- Carries one finger of a pneumatic gripper and slides along X, 2.5 mm off the body's end when shut.
- Datum: middle of the body's width (y) and its underside (z). The body is 57 wide and 44 high; mounting plates flush with its rear and bottom may run past the jaw.
- Holds two 8 mm guide rods at (21.5, 36.5) and (-21.5, 7.5), and a 6.95 mm piston rod end at (-7.5, 10). Each has a flat and an M4 thread for an M4 x 10 cap screw. The guide rods' flats lie 3.4 mm from the axis and face the jaw's nearest corner; the piston rod's lies 3 mm from the axis and faces up.
- Two 7.95 mm rods of the opposite jaw pass freely at (-21.5, 36.5) and (21.5, 7.5).
- Finger pattern about (0, 22): M5 at y ±22.6 and at z ±12.7; M4 at y ±9.6, 2.5 up; 4 mm dowels at y ±13.5.
- A sensor strip is screwed on top at y 25.6 with two M2.5, 6.5 apart.
- Worst load: 186 N along X, 75 mm forward of the middle. That is y -75 on one jaw and y +75 on the opposite one, which is the same part turned half round about Z; up to 8.4 N m a guide rod, at y +75.
- 1,000 a year.

Thickness follows from the rod joints. A screw head sunk 4.3 mm, a 2.7 mm web and a rod seat 6 mm deep make 13 mm. The heads then lie below the finger face.

The guide rod seats are 0.03 mm tight, and the screws draw the rods against the floor. Press and end face together must carry 8.4 N m; I estimate that they lift at about 9, so this needs a test. The piston rod's seat has play, because that rod does not guide. Flats in all three seats set the rods' angle.

The opposite rods get 9 mm holes, about 0.5 mm clear a side. Sides and bottom stand 0.25 mm back from the body, so the jaw passes over a long plate.

I mill it from flat 7075-T6 bar and anodise it black. Rod seats, dowel holes and sides are cut in one set-up, so the fingers sit true to the guides.

The model, in build123d:

```python
"""Jaw. The finger face lies at x = 0, the body's side at x = JAW_THICK."""

import math
from build123d import *

WIDTH = 57
HEIGHT = 44
JAW_THICK = 13
JAW_RELIEF = 0.25  # at the sides and the bottom, so that the jaws pass over a mounting plate
EDGE_BREAK = 0.4
LEAD_IN = 0.3
SMALL_LEAD_IN = 0.2
MID = HEIGHT / 2
M2_5 = (2.5, 0.45, 2.05)
M4 = (4, 0.7, 3.3)
M5 = (5, 0.8, 4.2)
DRILL_POINT = 118
TAP_RUN_OUT = 1.5  # pitches of drilled hole under a thread
M4_CLEAR = 4.3
DOWEL_D = 4
GUIDE_Y, GUIDE_Z = 21.5, 14.5  # from the middle of the section
ROD_D = 8
ROD_FLAT = 3.4
FLAT_ANGLE = 135  # from the direction of the jaw's mid-height: toward the jaw's corner, where it leaves a wall to the target's threads
SEAT_DEPTH, SEAT_PRESS = 6, 0.03  # by estimate, the pressed seat and the screwed end face together bear about 9 N m a rod before they lift; to be tested
SEAT_CORNER, FLAT_PLAY = 1.7, 0.03
HEAD_BORE_D, HEAD_BORE_DEPTH = 7.6, 4.3
ROD_CLEAR_D = 9
FINGER_M5_Y, FINGER_M5_Z = 22.6, 12.7
FINGER_M4_Y, FINGER_M4_Z = 9.6, 2.5
FINGER_DOWEL_Y = 13.5
TARGET_Y = 25.6
TARGET_SCREW_PITCH = 6.5
TARGET_TAP_DEPTH = 3.75
PISTON_Y, PISTON_Z = 7.5, 10
KEY_D = 7
KEY_FLAT, KEY_FLAT_PLAY = 3, 0.1  # keeps the piston rod from turning in the jaw while its screw is driven
OWN_RODS = [(GUIDE_Y, MID + GUIDE_Z), (-GUIDE_Y, MID - GUIDE_Z)]
OTHER_RODS = [(-y, z) for y, z in OWN_RODS]
OWN_PISTON = (-PISTON_Y, PISTON_Z)
FINGER_M5 = [(-FINGER_M5_Y, MID), (0, MID + FINGER_M5_Z), (FINGER_M5_Y, MID), (0, MID - FINGER_M5_Z)]
FINGER_M4 = [(side * FINGER_M4_Y, MID + FINGER_M4_Z) for side in (-1, 1)]
FINGER_DOWELS = [(side * FINGER_DOWEL_Y, MID) for side in (-1, 1)]
TARGET_SCREWS = [(JAW_THICK + side * TARGET_SCREW_PITCH) / 2 for side in (-1, 1)]
UP = (0, 0, 1)
DOWN = (0, 0, -1)
LEFT = (-1, 0, 0)
RIGHT = (1, 0, 0)


def facing(normal, *points):
    """Places at the points, with their Z along the normal."""
    return [Plane(origin=point, z_dir=normal).location for point in points]


def point_length(d):
    return d / 2 / math.tan(math.radians(DRILL_POINT / 2))


def drilled_depth(thread, depth):
    return depth + TAP_RUN_OUT * thread[1]


def hole(*steps, mouth=0.0, point=False):
    """A stepped hole down from z = 0: steps of (diameter, depth), a 45 degree mouth, a flat floor or a drill point."""
    outline, top = [(0, 0)], mouth
    if mouth:
        outline.append((steps[0][0] / 2 + mouth, 0))
    for d, depth in steps:
        outline += [(d / 2, -top), (d / 2, -depth)]
        top = depth
    outline.append((0, -top - (point_length(steps[-1][0]) if point else 0)))
    with BuildPart() as cutter:
        with BuildSketch(Plane.XZ):
            Polygon(*outline[::-1], align=None)
        revolve(axis=Axis.Z)
    return cutter.part


def tapped(thread, depth, mouth=LEAD_IN, point=True):
    return hole((thread[0], depth), (thread[2], drilled_depth(thread, depth)), mouth=mouth, point=point)


def flatted_round(d, flat, corner):
    """A circle with a flat toward +X, and blended corners."""
    with BuildSketch() as outline:
        Circle(d / 2)
        with Locations((flat, 0)):
            Rectangle(d, d, align=(Align.MIN, Align.CENTER), mode=Mode.SUBTRACT)
        fillet(outline.vertices().group_by(Axis.X)[-1], corner)
    return outline.sketch


with BuildPart() as jaw:
    with Locations((0, 0, JAW_RELIEF)):
        Box(JAW_THICK, WIDTH - 2 * JAW_RELIEF, HEIGHT - JAW_RELIEF, align=(Align.MIN, Align.CENTER, Align.MIN))
    chamfer(jaw.edges(), EDGE_BREAK)
    # Sunk screws of the two guide rods and the piston rod
    with Locations(facing(LEFT, *[(0, y, z) for y, z in OWN_RODS + [OWN_PISTON]])):
        add(hole((HEAD_BORE_D, HEAD_BORE_DEPTH), (M4_CLEAR, JAW_THICK), mouth=SMALL_LEAD_IN), mode=Mode.SUBTRACT)
    # Ways for the other jaw's rods
    for face, normal in ((0, LEFT), (JAW_THICK, RIGHT)):
        with Locations(facing(normal, *[(face, y, z) for y, z in OTHER_RODS])):
            add(hole((ROD_CLEAR_D, JAW_THICK), mouth=LEAD_IN), mode=Mode.SUBTRACT)
    # Finger threads and dowel holes
    for d, spots, mouth in ((M5[0], FINGER_M5, LEAD_IN), (M4[0], FINGER_M4, SMALL_LEAD_IN), (DOWEL_D, FINGER_DOWELS, LEAD_IN)):
        with Locations(facing(LEFT, *[(0, y, z) for y, z in spots])):
            add(hole((d, JAW_THICK), mouth=mouth), mode=Mode.SUBTRACT)
    # Keyed seats: tight for the two guiding rods, with play for the piston rod
    rod_seat, key_seat = flatted_round(ROD_D - SEAT_PRESS, ROD_FLAT + FLAT_PLAY, SEAT_CORNER), flatted_round(KEY_D, KEY_FLAT + KEY_FLAT_PLAY, SEAT_CORNER)
    for (y, z), inward, seat, angle in ((OWN_RODS[0], DOWN, rod_seat, FLAT_ANGLE), (OWN_RODS[1], UP, rod_seat, FLAT_ANGLE), (OWN_PISTON, UP, key_seat, 0)):
        with BuildSketch(Plane((JAW_THICK, y, z), x_dir=inward, z_dir=RIGHT)):
            add(seat, rotation=angle)
        extrude(amount=-SEAT_DEPTH, mode=Mode.SUBTRACT)
        mouths = jaw.faces().sort_by(Axis.X)[-1].inner_wires()
        chamfer(mouths.sort_by_distance((JAW_THICK, y, z))[0].edges(), LEAD_IN)
    # Threads of the sensor target
    with Locations([(x, TARGET_Y, HEIGHT) for x in TARGET_SCREWS]):
        add(tapped(M2_5, TARGET_TAP_DEPTH, mouth=LEAD_IN), mode=Mode.SUBTRACT)

result = jaw.part
```
